Around a chamber that runs at up to 500 °C stands a cool vacuum vessel, and this is its upright wall, between a bottom plate and a top flange that are both turned to suit it. From the vessel's floor, the flange's underside is 280 up, and the wall should reach 4 into the flange and 4 down round a step of the bottom; inside, heat-shield supports reach a radius of 158.6 and need the wall close round them to centre them, and outside, the vessel is lowered through a hole of 340. The wall sees 1 bar from outside, nitrogen at an estimated 27 mbar within and an estimated 120 °C at its lower end, all pipes and cables enter through the bottom, and 40 are built a year.

This wall must hold its shape and seal against 1 bar from outside. It is a plain cylinder with a bore of 318, a wall of 3 and a length of 288. It has no ports, so its only seams are its own and the two at its ends.

With shield supports of 158.6 the bore leaves 0.4 round them, which centres them while all is cold. Hot, that is too little: at an estimated 500 °C the supports and their shield grow by 158.6 × 0.0000175 × 480 = 1.33 in radius and the wall at 120 °C by only 159 × 0.000017 × 100 = 0.27, so they would press on the wall with 0.66 too much. A wider wall would cure that too, but flange and bottom would have to change with it. So I keep the bore at 318 and ask the supports' designer to shorten them by 1.1, to a radius of 157.5. That leaves 1.5 cold and, even if the wall's upper end stays cold, 1.5 − 157.5 × 0.0000175 × 480 = 0.18 hot. The outside of 324 passes the 340 hole with 8 to spare all round. Of the length, 280 is free height and 4 at each end engages flange and bottom, which places the parts for welding.

Outside pressure could buckle a thin wall, but here only at 2.6 × 190,000 × (3/321)^2.5 / (280/321) = 4.8 MPa, against a load of 0.1.

At 40 a year I laser-cut the sheet, roll it and weld it, which needs no tooling. 304L has little carbon, so the welds keep their resistance to corrosion, and electropolishing leaves a clean surface for vacuum.

The model, in build123d:

```python
"""Vessel shell. Its lower end is z = 0, 4 below the vessel's floor."""

from build123d import *

FRAME_TOP = 1062
PLATE = 8
PLATE_Z = FRAME_TOP + PLATE
VESSEL_BORE = 318
VESSEL_WALL = 3
VESSEL_FLOOR = 790
SOCKET = 4


def raised(spots, z):
    return [spot * Pos(0, 0, z) for spot in spots]


HERE = [Location()]


def rod(d, low, high, at=HERE, mode=Mode.ADD):
    with Locations(*raised(at, (low + high) / 2)):
        Cylinder(d / 2, abs(high - low), mode=mode)


def bore(d, low, high, at=HERE):
    rod(d, low, high, at, Mode.SUBTRACT)


outside = VESSEL_BORE + 2 * VESSEL_WALL
inside = VESSEL_BORE
length = PLATE_Z - VESSEL_FLOOR + 2 * SOCKET

with BuildPart() as part:
    rod(outside, 0, length)
    bore(inside, 0, length)

result = part.part
```
